A handlebar is raised about a pivot and held at five heights by a sprung index bolt. Design the piece on the handlebar's right side that carries this bolt.

Zero is the pivot; the grips lie toward +u. The index bolt has an M16 x 1.5 body and stands at u -172, height -53. A 12 mm stop pin stands at u -137, height -29. An M10 screw enters the pivot's end. The handlebar's steel side plate begins at u -48 and runs toward the grips, reaching from about 62 mm below the pivot to 38 above. Your piece lies on its outside. The turret's perforated cheek is 4.2 mm further in.

With 800 N on the grips the bolt sees 6.3 kN, up or down. The handlebar rises by 15 degrees, and the turret's foot lies 134 mm below the pivot. It is used outdoors, 40 a year.

The bolt sits 124 mm beyond the end of the handlebar's plate, so this is a cantilever: 6.3 kN x 124 mm = 0.78 kN m. At that edge the arm is about 84 mm high and 8 mm thick, which gives 780,000 / 9,300 = 84 MPa.

From there it runs to u +190 along the side plate and is welded all round. The long overlap spreads the moment over thin sheet. S355 also suits the short M16 x 1.5 thread, which has only the 8 mm of plate.

Toward the bolt the arm tapers, and its corners are rounded by 8 mm. With the handlebar fully raised its lowest corner still clears the turret's foot by some 16 mm.

The stop pin's hole is reamed to 12 mm for a press fit, and the pivot screw gets 11 mm. The arm is laser-cut, drilled and tapped, then powder-coated after welding.

CAD program (CadQuery, mm):

```python
"""Lock arm."""

import math
import cadquery as cq

BEAM_T = 3
PIN_L = 74.4
LIFT_PIVOT = (168, 1134)
LOCK_R = 180
LOCK_ANGLE = 197
LOCK_ARM_T = 8
LIFT_STOP_R, LIFT_STOP_ANGLE = 140, 192
CLEAR = {3: 3.4, 4: 4.5, 5: 5.5, 6: 6.6, 8: 9, 10: 11, 12: 13.5}


def sin(degrees):
    return math.sin(math.radians(degrees))


def cos(degrees):
    return math.cos(math.radians(degrees))


BEAM_HALF = PIN_L / 2 + BEAM_T


def about_pivot(r, angle):
    return LIFT_PIVOT[0] + r * cos(angle), LIFT_PIVOT[1] + r * sin(angle)


LIFT_PLUNGER = about_pivot(LOCK_R, LOCK_ANGLE)
LIFT_STOP = about_pivot(LIFT_STOP_R, LIFT_STOP_ANGLE)


def make_lock_arm():
    """Welded all round to the outside of the handlebar's right side plate.

    x runs toward the grips like u, and z is up, but the pivot stands at x 168, z 1134; y is measured from the handlebar's middle."""
    (u, z), (u0, z0) = LIFT_PLUNGER, LIFT_PIVOT
    outline = [(u - 24, z - 14), (u - 14, z + 26), (u0 - 20, z0 + 30), (u0 + 190, z0 + 30), (u0 + 190, z0 + 5), (u0, z0 - 58), (u + 2, z - 24)]
    return (
        cq.Workplane("XZ", origin=(0, BEAM_HALF, 0))
        .polyline(outline).close()
        .extrude(-LOCK_ARM_T)
        .edges("|Y").fillet(8)
        .pushPoints([LIFT_PIVOT]).hole(CLEAR[10])
        .pushPoints([LIFT_PLUNGER]).hole(16)
        .pushPoints([LIFT_STOP]).hole(12)
    )


result = make_lock_arm()
```
